The robot's cast base is hollow and open underneath. Please close that opening, so that dirt and stray cables stay out.

Take the centre of the opening as datum. The hole is 528 mm across. Round it runs a flat land, which faces down and is clear out to a radius of 296 mm. It has six M6 threads on a radius of 282 mm, every 60 degrees. The land lies 8 mm above the stand's top face, and everything, screw heads included, has to stay within that gap. The button heads we stock are 3.3 mm high.

Splash water can come down the cable pipe into the hollow, and it must be able to run out even if the floor isn't level. Nothing rests on the part. It lives indoors, in a dusty hall. We need 4,000 a year.

This only has to close a hole and let water out, so it is a flat disc of 2 mm DC01 sheet. Sheet and screw heads together take 5.3 of the 8 mm. At 582 mm across it laps the land by 27 mm and ends 5 mm inside the land's edge.

Six holes of 6.6 mm on the 282 mm radius match the threads with some play. Four drains of 8 mm let water out: one in the middle, and three on a radius of 240 mm, each midway between two screws. With three near the rim, one is never far from the low side, whichever way the floor leans.

Laser cutting needs no tool, and a plain disc at this volume doesn't call for one. The outer edge is broken by 0.3 mm on both faces, for the hands of the fitter and so that the paint holds there.

The part in FreeCAD (millimetres):

```python
"""Base cover."""

import math

import FreeCAD as App
import Part
from FreeCAD import Vector

BRUSHED = 0.3
CLEARANCE = {3: 3.4, 4: 4.5, 5: 5.5, 6: 6.6, 8: 9, 10: 11, 12: 13.5, 16: 17.5, 20: 24}
COVER_SHEET = 2


def polar(r, angle):
    return r * math.cos(math.radians(angle)), r * math.sin(math.radians(angle))


def circle_of(r, count, first=0):
    return [polar(r, first + 360 * i / count) for i in range(count)]


FLOOR_BOLTS = circle_of(282, 6, 30)  # of the sheet that closes the base from below


def make_plate(diameter, thickness, holes):
    """A flat disc on z = 0; holes are (spots, diameter)."""
    plate = Part.makeCylinder(diameter / 2, thickness)
    tools = [
        Part.makeCylinder(d / 2, thickness + 2, Vector(x, y, -1))
        for spots, d in holes
        for x, y in spots
    ]
    return plate.cut(tools)


def base_cover_blank():
    return make_plate(582, COVER_SHEET, [(FLOOR_BOLTS, CLEARANCE[6]), ([(0, 0), *circle_of(240, 3, 60)], 8)])  # the larger holes are drains


plate = base_cover_blank()

rims = [e for e in plate.Edges if isinstance(e.Curve, Part.Circle) and e.Curve.Radius > 290]
result = plate.makeChamfer(BRUSHED, rims)
Part.show(result)
```
